This is the working surface of a benchtop router table: wood slides over it past a cutter up to 25 mm across, and it carries 200 N plus a router hung below. With the origin at the middle of the face and y to the rear, it mates with a 4 mm edge strip that finishes it at 600 x 360 mm with 15 mm corners; a mitre track 25.2 wide and 12 high along y = -77, with M3 screws at x = 0 and ±204; the cutter at (0, 12), with four M5 router screws on a 75 mm radius at 45 degrees; M5 leg screws at (±224, ±123), (±172, ±123), (±242, ±105) and (±242, ±53); and 5 mm switch-box screws at (-126, -123) and (-76, -123). Two M6 fence bolts at x = ±95 travel from y = 41 to 116 in steel plates below, whose screws sit at y = 21.5 and 135.5, and the user must be able to read the fence's position.

The face must be flat, smooth and stiff, so I use white-faced MDF, routed and drilled from sheet. The track decides the thickness. Its groove is 12.3 mm deep, which sets the track 0.3 mm under the face so that wood cannot catch on it; an 18 mm board keeps 5.7 mm below.

The core is 592 x 352 mm with 11 mm corners, leaving room for the edge strip. Leg, router and box screws pass right through and are countersunk 0.3 mm below the face, because threads in MDF would pull out under the router's weight. Only the lightly loaded plate screws get blind pilots, 3 mm wide and 13 deep, which stop 5 mm short of the face.

The cutter hole is 51 mm, with a ledge 56 mm across and 2.5 deep that can take a reducing ring. The fence slots are 7.4 mm wide, so the bolts run clear of the board. Two scales in eighths of an inch are cut 0.3 mm deep at x = ±155.

CAD program (FreeCAD, mm):

```python
"""Top."""

import FreeCAD as App
import Part
from FreeCAD import Vector
from math import cos, radians, sin

TOP_L = 600
TOP_W = 360
TOP_T = 18
TOP_R = 15
BAND_T = 4
BIT_Y, BIT_HOLE, LEDGE_D, LEDGE_H = 12, 51, 56, 2.5
TRACK_Y, TRACK_W, TRACK_H, TRACK_SCREW_X = -77, 25.2, 12, 204
GROOVE_W = TRACK_W + 0.2
M3_HOLE = 3.4
M5_HOLE = 5.5
M5_HEAD = 11.2
WOOD_HEAD = 10
SINK = 0.3  # screw heads and the track lie this far under the working face
SCALE_X, TICK_PITCH, TICKS, TICKS_IN_FRONT, TICK_W, TICK_DEPTH = 155, 3.175, 33, 12, 1, 0.3
TICK_LENGTHS = (14, 5, 9, 5)
LEG_X = 253
LEG_Y = 134
LEG_SCREW_IN = 11
LEG_SCREW_ALONG = (29, 81)
FENCE_Y = 28
CLAMP_X = 95
CLAMP_Y = 50
TOP_SLOT = 7.4
FENCE_TRAVEL = (-37, 38)
PLATE_HOLE_AT = 18
PLATE_PILOT = (3, 13)
NECK = 6.2  # square neck of a DIN 603 M6 bolt
BOX_X = -101
BOX_Y = -100
BOX_SCREWS = [(-25, -23), (25, -23)]
MOUNT_R, MOUNT_ANGLES = 75, (45, 135, 225, 315)


def polar(r, angle):
    return r * cos(radians(angle)), r * sin(radians(angle))


def line(a, b):
    return Part.LineSegment(Vector(a[0], a[1], 0), Vector(b[0], b[1], 0)).toShape()


def arc(a, b, c):
    return Part.Arc(Vector(a[0], a[1], 0), Vector(b[0], b[1], 0), Vector(c[0], c[1], 0)).toShape()


def hole(x, y, diameter, depth=TOP_T):
    return Part.makeCylinder(diameter / 2, depth, Vector(x, y, -depth))


def countersunk_hole(x, y, diameter, head):
    cone = Part.makeCone(0, head / 2, head / 2, Vector(x, y, -head / 2))
    return hole(x, y, diameter).fuse(cone)


def slot(x, y, length, width, depth):
    r, h = width / 2, length / 2
    outline = [
        line((x + r, y - h), (x + r, y + h)),
        arc((x + r, y + h), (x, y + h + r), (x - r, y + h)),
        line((x - r, y + h), (x - r, y - h)),
        arc((x - r, y - h), (x, y - h - r), (x + r, y - h)),
    ]
    return Part.Face(Part.Wire(outline)).extrude(Vector(0, 0, -depth))


LEG_PLACES = [
    App.Placement(Vector(x * LEG_X, y * LEG_Y, 0), App.Rotation(Vector(0, 0, 1), 90 * k))
    for k, (x, y) in enumerate([(-1, -1), (1, -1), (1, 1), (-1, 1)])
]
LEG_HOLES = [p for a in LEG_SCREW_ALONG for p in ((a, LEG_SCREW_IN), (LEG_SCREW_IN, a))]
LEG_SCREWS = [tuple(leg.multVec(Vector(x, y, 0)))[:2] for leg in LEG_PLACES for x, y in LEG_HOLES]
MOUNTS = [polar(MOUNT_R, a) for a in MOUNT_ANGLES]
ROUTER_SCREWS = [(x, BIT_Y + y) for x, y in MOUNTS]
SWITCH_SCREWS = [(BOX_X + x, BOX_Y + y) for x, y in BOX_SCREWS]
TRACK_SCREWS = [(k * TRACK_SCREW_X, TRACK_Y) for k in (-1, 0, 1)]
SLOT_ENDS = [FENCE_Y + CLAMP_Y + t + s * NECK / 4 for s, t in zip((-1, 1), FENCE_TRAVEL)]
SLOT_L = SLOT_ENDS[1] - SLOT_ENDS[0]
SLOTS = [(s * CLAMP_X, sum(SLOT_ENDS) / 2) for s in (-1, 1)]
PLATE_HOLES = [(0, s * (SLOT_L / 2 + PLATE_HOLE_AT)) for s in (-1, 1)]
PLATE_SCREWS = [(x, y + along) for x, y in SLOTS for _, along in PLATE_HOLES]
SCALE = [(BIT_Y + (k - TICKS_IN_FRONT) * TICK_PITCH, TICK_LENGTHS[k % 4]) for k in range(TICKS)]

length, width = TOP_L - 2 * BAND_T, TOP_W - 2 * BAND_T
top = Part.makeBox(length, width, TOP_T, Vector(-length / 2, -width / 2, -TOP_T))
corners = [e for e in top.Edges if abs(e.tangentAt(e.FirstParameter).z) > 0.9]
top = top.makeFillet(TOP_R - BAND_T, corners)

groove_h = TRACK_H + SINK
groove = Part.makeBox(TOP_L, GROOVE_W, groove_h, Vector(-TOP_L / 2, TRACK_Y - GROOVE_W / 2, -groove_h))
top = top.cut(groove)

bit_hole = hole(0, BIT_Y, BIT_HOLE).fuse(hole(0, BIT_Y, LEDGE_D, LEDGE_H))
cutters = [bit_hole]
cutters += [countersunk_hole(x, y, M5_HOLE, M5_HEAD + 2 * SINK) for x, y in LEG_SCREWS + ROUTER_SCREWS]
cutters += [countersunk_hole(x, y, M5_HOLE, WOOD_HEAD + 2 * SINK) for x, y in SWITCH_SCREWS]
cutters += [hole(x, y, M3_HOLE) for x, y in TRACK_SCREWS]
# the fence bolts pass through these slots
cutters += [slot(x, y, SLOT_L, TOP_SLOT, TOP_T) for x, y in SLOTS]
top = top.cut(cutters)

pilots = [
    Part.makeCylinder(PLATE_PILOT[0] / 2, PLATE_PILOT[1], Vector(x, y, -TOP_T))
    for x, y in PLATE_SCREWS
]
top = top.cut(pilots)

# two fence scales in eighths of an inch
r = TICK_W / 2
corner = polar(r, 45)
first, last = SCALE[0][0], SCALE[-1][0]
end = (SCALE_X, last + r)
outline = [
    line((SCALE_X + r, first), (SCALE_X + r, last)),
    arc((SCALE_X + r, last), (SCALE_X + corner[0], last + corner[1]), end),
]
for y, length in reversed(SCALE):
    if y < last:
        above, below = (SCALE_X - r, y + TICK_PITCH - r), (SCALE_X - r, y + r)
        outline += [line(end, above), line(above, below)]
        end = below
    tip = (SCALE_X - length, y + r)
    outline.append(line(end, tip))
    end = (SCALE_X - length, y - r)
    outline.append(arc(tip, (SCALE_X - length - r, y), end))
outline += [
    line(end, (SCALE_X, first - r)),
    arc((SCALE_X, first - r), (SCALE_X + corner[0], first - corner[1]), (SCALE_X + r, first)),
]
scale = Part.Face(Part.Wire(outline)).extrude(Vector(0, 0, -TICK_DEPTH))
top = top.cut(scale).cut(scale.mirror(Vector(0, 0, 0), Vector(1, 0, 0)))

result = top
Part.show(result)
```
